The front of a robot's wrist: this part holds the bearing on which the hollow tool flange turns. 1,500 a year.

Datum: flange axis and the wrist housing's front face, forward positive.
- Housing face: 116 mm square, corner radius 14. Bore 104; round its mouth a recess, 108 across and 1.15 deep, holds an O-ring of 1.5 cord that seals against this part. M5 threads at (±48, ±48). Two 4 mm pins at (−34, −52) and (34, 52).
- Crossed-roller bearing 60 × 90 × 13, from −9 to +4.
- A ring gear inside, driven by a pinion on the housing, needs its centre true to the pins within 0.02. The pinion ends at −12.5. The gear's 66 mm hub reaches the bearing's inner ring.
- A retaining ring, 108 mm across, presses the bearing's outer ring with a lip 3.5 mm long. Eight M3 screws on a 99 mm circle hold it. Its flange must stay 0.5 off this part, with an O-ring of 1.5 cord between them.
- Load: 51 N m tilting, 30 N m about the axis.
- IP54.

Bearing seat and pin holes have to agree within 0.02 mm, so the part is milled from 6061-T6 plate, and the wrist stays light.

A square flange, 7 mm thick, covers the housing's face. Behind it a round spigot reaches 12 mm in, to 0.5 mm from the pinion, because the bearing is too deep for the flange alone. The spigot is 103.7 mm in a bore of 104. It must not locate: the pins do that, since they set the distance from pinion to ring gear, and so the backlash.

The bearing rests on a shoulder 3 mm thick with an 80 mm opening, which clears the gear's hub. Its front lies 3 mm below the plate's face, so the 3.5 mm lip leaves the wanted gap of 0.5. A recess 0.65 deep plus that gap squeezes the O-ring to 1.15.

The M5 heads sink 4 mm and bear on 3 mm. If 51 N m tilts the plate toward a corner, the screw opposite takes 51 / 0.136 = 375 N.

The part in build123d (millimetres):

```python
"""Bearing plate. z runs forward along the flange axis, and the housing's front face lies at z = 88."""

import math
from collections import namedtuple
from build123d import *

Cut = namedtuple("Cut", "kind way at spots size depth cored", defaults=[0])
MID = [(0, 0)]


def polar(r, angle, centre=(0, 0)):
    return centre[0] + r * math.cos(math.radians(angle)), centre[1] + r * math.sin(math.radians(angle))


def bolt_circle(d, count, start=0.0, centre=(0, 0)):
    return [polar(d / 2, start + 360 * k / count, centre) for k in range(count)]


def four(du, dv, centre=(0, 0)):
    return [(centre[0] + a * du / 2, centre[1] + b * dv / 2) for a, b in ((-1, -1), (1, -1), (1, 1), (-1, 1))]


def rect(u0, u1, v0, v1, r=0):
    return [(u0, v0, r), (u1, v0, r), (u1, v1, r), (u0, v1, r)]


STOCK = 3
LEAD_IN = 0.5
PITCH = {3: 0.5, 4: 0.7, 5: 0.8, 6: 1, 8: 1.25, 10: 1.5, 12: 1.75, 13.2: 1.337, 14: 2, 20: 1.5, 25: 1.5, 32: 1.5}  # 13.2 is the R1/4 pipe thread
RING_GAP = {1: 0.75, 1.5: 1.15, 2: 1.55, 3: 2.3, 3.1: 2.4}  # an O-ring's cord, and what it is squeezed to
HEAD_X = (61, 88)
HEAD_HALF = 58
HEAD_SCREWS = four(96, 96)
HEAD_DOWELS = [(-34, -52), (34, 52)]
RACE_GAP = 0.5  # ring gear and retaining ring stand off flange and plate, so that their screws clamp the rings of the RB6013
RETAINER_SCREWS = bolt_circle(99, 8, 22.5)
BEARING_PLATE = dict(ring=Cut("sink", "+Z", 95, MID, 94, RING_GAP[1.5] - RACE_GAP), bearing=Cut("seat", "+Z", 94.35, MID, 90, 15.35), bore=Cut("sink", "+Z", 79, MID, 80, 4),
                     heads=Cut("sink", "+Z", 95, HEAD_SCREWS, 10, 4), screws=Cut("drill", "+Z", 91, HEAD_SCREWS, 5.5, 3), retainer=Cut("tap", "+Z", 95, RETAINER_SCREWS, 3, 7),
                     dowels=Cut("ream", "+Z", 95, HEAD_DOWELS, 4, 7))  # a round and a diamond pin place the plate; 0.04 of centre error leaves the ring gear 0.03 to 0.09 of backlash
ADD = Mode.ADD
CUT = Mode.SUBTRACT
AXES = {"X": Vector(1, 0, 0), "Y": Vector(0, 1, 0), "Z": Vector(0, 0, 1)}


def toward(way):
    return AXES[way[1]] * (1 if way[0] == "+" else -1)


def across(axis, level):
    """The sketch plane across an axis; it counts in the other two axes, in their order."""
    return {"X": Plane.YZ.offset(level), "Y": Plane.XZ.offset(-level), "Z": Plane.XY.offset(level)}[axis]


def seat(way, level, spot=(0, 0), turn=0):
    """A place whose z looks along way."""
    plane = across(way[1], level)
    return Plane(plane.from_local_coords(spot), plane.x_dir, toward(way)).location * Rot(0, 0, turn)


def chain(bends):
    """The face inside arcs (start, middle, end) that straight lines join."""
    edges = []
    for (a, m, b), (c, _, _) in zip(bends, bends[1:] + bends[:1]):
        if (b - a).length > 1e-6:
            edges.append(Edge.make_three_point_arc(a, m, b))
        if (c - b).length > 1e-6:
            edges.append(Edge.make_line(b, c))
    return Face(Wire(edges))


def outline(corners):
    """A polygon of corners (u, v) or (u, v, radius)."""
    points, bends = [Vector(c[0], c[1]) for c in corners], []
    for k, p in enumerate(points):
        r = corners[k][2] if len(corners[k]) > 2 else 0
        a, b = (points[k - 1] - p).normalized(), (points[(k + 1) % len(points)] - p).normalized()
        half = math.radians(a.get_angle(b)) / 2
        bends.append((p + a * (r / math.tan(half)), p + (a + b).normalized() * (r / math.sin(half) - r), p + b * (r / math.tan(half))) if r else (p, p, p))
    return chain(bends)


def disc(d, centre=(0, 0)):
    return Face(Wire.make_circle(d / 2, Plane(origin=centre)))


def prism(axis, start, end, shape, mode=ADD, taper=0.0):
    face = across(axis, start) * (outline(shape) if isinstance(shape, list) else shape)
    onward = AXES[axis] * math.copysign(1, end - start)
    return extrude(-face if taper and face.normal_at().dot(onward) < 0 else face, abs(end - start), onward, taper=taper, mode=mode)


def rod(axis, start, end, d, centres=MID, mode=ADD):
    return extrude([across(axis, min(start, end)) * disc(d, c) for c in centres], abs(end - start), AXES[axis], mode=mode)


def spun(axis, corners, centre=(0, 0), mode=ADD):
    """Corners (radius, level, fillet) revolved about an axis."""
    plane = across(axis, 0)
    origin = plane.from_local_coords(centre)
    return revolve(Plane(origin, plane.x_dir, plane.x_dir.cross(AXES[axis])) * outline(corners), Axis(origin, AXES[axis]), mode=mode)


def machine(*cuts):
    """Takes faces, seats and holes out of the part that is being built."""
    for cut in cuts:
        axis, out = cut.way[1], 1 if cut.way[0] == "+" else -1
        if cut.kind in ("face", "edge"):
            for spot in cut.spots:
                prism(axis, cut.at, cut.at + out * cut.depth, Pos(*spot) * outline(cut.size) if isinstance(cut.size, list) else disc(cut.size, spot), CUT)
            continue
        if cut.kind == "slot":
            shape = Pos(*cut.spots[0]) * outline(cut.size)
            prism(axis, cut.at, cut.at - out * cut.depth, shape, CUT)
            prism(axis, cut.at, cut.at - out * LEAD_IN, Face(shape.outer_wire().offset_2d(LEAD_IN)), CUT, 45)
            continue
        r = cut.size / 2
        if cut.kind == "seam":
            spun(axis, rect(r, r + STOCK, *sorted((cut.at, cut.at - out * cut.depth))), cut.spots[0], CUT)
            continue
        profile = [(0, 0), *([(r + LEAD_IN, 0), (r, -LEAD_IN)] if cut.kind in ("seat", "ream") else [(r, 0)]), (r, -cut.depth)]
        if cut.kind == "tap":
            core = r - PITCH[cut.size] / 2
            profile += [(core, -cut.depth), (core, -cut.depth - 2 * PITCH[cut.size])]
        tool = Solid.revolve(Plane.XZ * outline([*profile, (0, profile[-1][1])]), 360, Axis.Z)
        add([seat(cut.way, cut.at, spot) * tool for spot in cut.spots], mode=CUT)


HEAD_OUTLINE, PLATE_SPIGOT, PLATE_X = rect(-HEAD_HALF, HEAD_HALF, -HEAD_HALF, HEAD_HALF, 14), 103.7, (76, 95)

with BuildPart() as plate:
    prism("Z", HEAD_X[1], PLATE_X[1], HEAD_OUTLINE)
    rod("Z", PLATE_X[0], HEAD_X[1], PLATE_SPIGOT)
    machine(*BEARING_PLATE.values())

result = plate.part
```
